Design the right half of the box round the handle and closing spring of a hand-closed indoor drawout breaker, 400 a year. It meets the left half on the centre plane, spans the 110.5 mm from mechanism wall to front plate, and takes a 52 wide back plate and two front screw tabs inside; from that wall and the handle's axis, a spring bracket 51.2 wide stands on the floor 32 below, with an M4 screw 77.5 forward and 5 off centre, two 5 mm cross pins enter from below on centre at 13.2 and 93.5, a spring stud with a 7 mm tail sits 97 forward and 69 up, and a flag reaches 92 up. A hand pushes the handle sideways with 220 N, 180 forward of the wall, and the box must show at the cell door, 112 forward, when the breaker stands 55 (test) or 85 (disconnected) out.

Half of a closed box is needed, with its contents already placed. I bend it from 2 mm S235 as a channel 129 high, whose 28 mm flanges reach the centre plane. Two channels leave the box open at the side while the back plate and tabs are welded in; a closed tube would not. The pair is 52 wide inside, so the bracket has 0.4 on each side.

The hand's load is 220 N x 180 mm = 40 N m. The closed box has a section modulus of about 15,000 mm³, which gives under 3 MPa, so 2 mm is strong enough.

The cross pins lie on the seam, so each half has half of each 7 mm opening, 1 mm clear round the pin. Two lines are engraved 0.3 deep, 55 and 85 behind the front plate's outer face. They come level with the door in the test and disconnected positions. The box is zinc plated after welding.

The model, in CadQuery:

```python
"""Right box half.

Its origin is at the mechanism wall, on the centre plane and the box's underside, 34 below the handle's axis; forward is -x.
"""

import cadquery as cq

SHEET = 3
THIN = 1.5
SHELF_FRONT = -268
SLEEVE_X = -361.5
BUSH_L = 12
BUSH_FLANGE = (22, 1)
RETURN_STUD = (-365, 291)
RETURN_STUD_TAIL = 7
FRONT_X = -380
BOX_W = 56
BOX_Z = (188, 317)
BOX_T = 2
MARK_X, MARK_Z, MARK_W = (-57, -27), (20, 104), 1
END_FLOAT = 0.2
WHEEL_T = 10
WHEEL_X = SHELF_FRONT + SHEET + BUSH_FLANGE[1] - BUSH_L - END_FLOAT - WHEEL_T / 2
BRACKET_SCREW = (-345.5, 5)

length = SHELF_FRONT - FRONT_X - THIN
height = BOX_Z[1] - BOX_Z[0]
side = BOX_W / 2

# Bent sheet, open toward the other half and at both ends
inside = (
    cq.Workplane("XY", origin=(-length, BOX_T - side, BOX_T))
    .box(length, side, height - 2 * BOX_T, centered=False)
    .edges("|X and <Y")
    .fillet(BOX_T)
)
part = (
    cq.Workplane("XY", origin=(-length, -side, 0))
    .box(length, side, height, centered=False)
    .edges("|X and <Y")
    .fillet(2 * BOX_T)
    .cut(inside)
)

# Lines that show the test and disconnected positions at the cell door
marks = (
    cq.Workplane("XZ", origin=(0, 0.3 - side, 0))
    .pushPoints([(x, sum(MARK_Z) / 2) for x in MARK_X])
    .rect(MARK_W, MARK_Z[1] - MARK_Z[0])
    .extrude(side)
)
return_stud = (
    cq.Workplane("XZ")
    .center(RETURN_STUD[0] - SHELF_FRONT, RETURN_STUD[1] - BOX_Z[0])
    .circle(RETURN_STUD_TAIL / 2)
    .extrude(BOX_W)
)
# ways of the two cross pins
cross_pins = (
    cq.Workplane("XY")
    .pushPoints([(x - SHELF_FRONT, 0) for x in (SLEEVE_X, WHEEL_X)])
    .circle(7 / 2)
    .extrude(BOX_T)
)
bracket_screw = (
    cq.Workplane("XY")
    .center(BRACKET_SCREW[0] - SHELF_FRONT, -BRACKET_SCREW[1])
    .circle(4.5 / 2)
    .extrude(BOX_T)
)

result = part.cut(marks).cut(return_stud).cut(cross_pins).cut(bracket_screw)
```
